We need the latch that holds a slide-in power supply in its bay. Millimetres: x from the module's middle, y from its front face, z from its underside.

Left wall: x −36.75 to −35.95; 2 mm rivets at y −59, −71, z 17; slot 2.2 high at z 24.5, open to the front, back to y −17.5.
Bay: catch 3 out from the wall, holding face at y −8.5; the bay's edge must push it in on insertion.
Front plate: its edge at x −29.6 stops the stroke, below z 10.8.
Inlet flange: from x −29.8 and z 9, 3 proud. Cord plug: 20 wide, 30 high, centred at x −17.8, z 24.5; it must block release.
Board: lowered past the latch, edge at x −33.5, front at y −13.
Thumb grip: moulded on at x −28, z 3.9, pushed at y 19.5 towards +x.

Release under 20 N; abuse 50 N; pull on the catch 80 N. Yearly: 20,000.

One strip does the work of lever, spring and catch: 1 mm 420 stainless from a progressive die, then hardened to spring temper.

The leaf is 11 mm wide and bends from y −55.5. The 5.35 mm stroke takes about 6 × 200,000 × 0.917 × 5.35/(55.1² × 169.9) = 11 N, or 13 N if the strip comes 5% thicker. The catch then goes in about 3.8 mm, enough for its 3 mm. Bending from y −30, it would need 56 N and go in only 2.6 mm.

At 50 N the stem, 7 mm high, sees 50 × 19.5/(7 × 1²/6) = 840 MPa at the stop, which hardened strip bears.

The hook has a square front face and a ramp behind, on which the bay's edge bends the leaf inward. The leaf steps 1.1 mm off the wall to make room for the hook's bend. The stem drops to pass under the inlet's flange. The crank stays high as a guard at x −29.1: the plug stops it after 1.3 mm, before the hook lets go. Two holes in the tang key the grip.

The part in OpenSCAD (millimetres):

```openscad
// Latch. z = 0 is the middle of the tang.

$fn = 96;
eps = 0.01;

WIDTH = 73.5;
LENGTH = 185;
HEIGHT = 40;
SHEET = 0.8;
SIDE = WIDTH / 2;
INSIDE = SIDE - SHEET;
RIVET_HOLE = 2.1;
LEAF = 1;
LEAF_WIDTH = 11;
LEAF_Z = 17;
LEAF_R = 1.5;  // the least that this strip bends to
LEAF_END = -74.5;
LEAF_ROOT = -55.5;
LEAF_RIVET_YS = [-59, -71];
// it steps off the wall to hide the hook's heel, and rests on it at the front
LEAF_GAP = 1.1;
LEAF_JOGGLE = 25;
REST_Y = -4.3;
LEAF_X = LEAF / 2 - INSIDE;
HOOK_Y = -8.5;
HOOK_PROUD = 3;
HOOK_NOSE = 1.6;
HOOK_LENGTH = 8;
HOOK_Z = LEAF_Z + LEAF_WIDTH / 2 + LEAF_R + LEAF / 2;
DROP_YS = [-12, -1.5];  // the stem drops to pass under the inlet's flange
STEM = 7;
// a guard rises beside the mains plug, which stops it before the hook lets go
GUARD_X = -29.1;
GUARD_Y = 4;
THUMB_Z = 3.9;
TANG = 4.8;
CRANK_Y = 7.1;
THUMB_X = -28;
THUMB_YS = [7.7, 28.2];
// the grip keys through the tang
KEY_HOLE = 1.8;
KEY_HOLE_YS = [14, 21.5];
TIP_Y = 26.5;

free_x = LEAF_X + LEAF_GAP;
run = LEAF_GAP / tan(LEAF_JOGGLE);
leaf_z = LEAF_Z - THUMB_Z;
hook_z = HOOK_Z - THUMB_Z;
heel = free_x - LEAF / 2 - LEAF_R;
tip = -SIDE - HOOK_PROUD;
low = leaf_z - LEAF_WIDTH / 2;
high = leaf_z + LEAF_WIDTH / 2;
rear = DROP_YS[0];
front = DROP_YS[1];
stem_top = STEM - TANG / 2;
neck_x = THUMB_X - LEAF - LEAF_R;
leaf = [
    [LEAF_X, LEAF_END], [LEAF_X, LEAF_ROOT],
    [free_x, LEAF_ROOT + run], [free_x, REST_Y - run],
    [LEAF_X, REST_Y], [LEAF_X, CRANK_Y],
    [THUMB_X, CRANK_Y], [THUMB_X, TIP_Y]
];

function unit(v) = v / norm(v);
function normal(a, b) = unit([a.y - b.y, b.x - a.x]);

// Arc round the bend at p, shifted to the left of the middle line.
function bend(before, p, after, shift, radius) =
    let (
        a = unit(p - before),
        b = unit(after - p),
        turn = atan2(cross(a, b), a * b),
        centre = p + (b - a) * radius / abs(cross(a, b)),
        r = radius - sign(turn) * shift,
        start = atan2(a.y, a.x) - 90 * sign(turn),
        steps = ceil($fn * abs(turn) / 360)
    )
    [for (i = [0 : steps])
        let (angle = start + turn * i / steps)
        centre + r * [cos(angle), sin(angle)]];

// One side of the sheet, from end to end.
function face(corners, shift, radius) =
    let (last = len(corners) - 1)
    [
        corners[0] + shift * normal(corners[0], corners[1]),
        for (i = [1 : last - 1])
            each bend(corners[i - 1], corners[i], corners[i + 1], shift, radius),
        corners[last] + shift * normal(corners[last - 1], corners[last])
    ];

// Section of bent sheet, from the corners of its middle line.
module bent(corners, thickness, radius) {
    middle = radius + thickness / 2;
    left = face(corners, thickness / 2, middle);
    right = face(corners, -thickness / 2, middle);
    polygon([each right, for (i = [len(left) - 1 : -1 : 0]) left[i]]);
}

module rounded(size, radius) {
    offset(r = radius) offset(delta = -radius) square(size);
}

module below_leaf() {
    translate([-SIDE, rear - LENGTH, low - HEIGHT])
        rotate([90, 0, 90])
            linear_extrude(SIDE)
                rounded([LENGTH, HEIGHT], LEAF);
}

module above_stem() {
    translate([-SIDE, front, stem_top])
        rotate([90, 0, 90])
            linear_extrude(SIDE)
                rounded([GUARD_Y - front, HEIGHT], LEAF);
}

// the crank keeps its height as the guard, and steps down to the tang
module above_tang() {
    translate([neck_x, THUMB_YS[1], TANG / 2])
        rotate([90, 0, 0])
            linear_extrude(THUMB_YS[1])
                rounded([SIDE, HEIGHT], LEAF / 2);
}

module guard() {
    guard_width = GUARD_X - neck_x + 2 * LEAF;
    translate([GUARD_X - guard_width, CRANK_Y + LEAF / 2, stem_top])
        rotate([90, 0, 0])
            linear_extrude(LEAF)
                rounded([guard_width, high - stem_top], LEAF);
}

// hook: square face to the front, ramp to the rear
module hook() {
    nose = [tip, HOOK_Y - HOOK_NOSE];
    ramp = [heel - tip, HOOK_NOSE - HOOK_LENGTH];
    ramp_end = nose + 2 * ramp;  // runs out past the rear of the hook

    intersection() {
        translate([0, HOOK_Y + eps, 0])
            rotate([90, 0, 0])
                linear_extrude(HOOK_LENGTH + eps)
                    bent([[free_x, leaf_z], [free_x, hook_z], [tip, hook_z]], LEAF, LEAF_R);
        translate([0, 0, leaf_z - eps])
            linear_extrude(HEIGHT)
                offset(r = HOOK_NOSE / 2) offset(delta = -HOOK_NOSE / 2)
                    polygon([[tip, HOOK_Y], nose, ramp_end, [0, ramp_end.y], [0, HOOK_Y]]);
    }
}

module rivet_holes() {
    for (y = LEAF_RIVET_YS)
        translate([LEAF_X, y, leaf_z])
            rotate([0, 90, 0])
                cylinder(d = RIVET_HOLE, h = 2 * LEAF, center = true);
}

module key_holes() {
    for (y = KEY_HOLE_YS)
        translate([THUMB_X, y, 0])
            rotate([0, 90, 0])
                cylinder(d = KEY_HOLE, h = 2 * LEAF, center = true);
}

module latch() {
    difference() {
        union() {
            difference() {
                translate([0, 0, -TANG / 2])
                    linear_extrude(high + TANG / 2)
                        bent(leaf, LEAF, LEAF_R);
                below_leaf();
                above_stem();
                above_tang();
            }
            guard();
            hook();
        }
        rivet_holes();
        key_holes();
    }
}

latch();
```
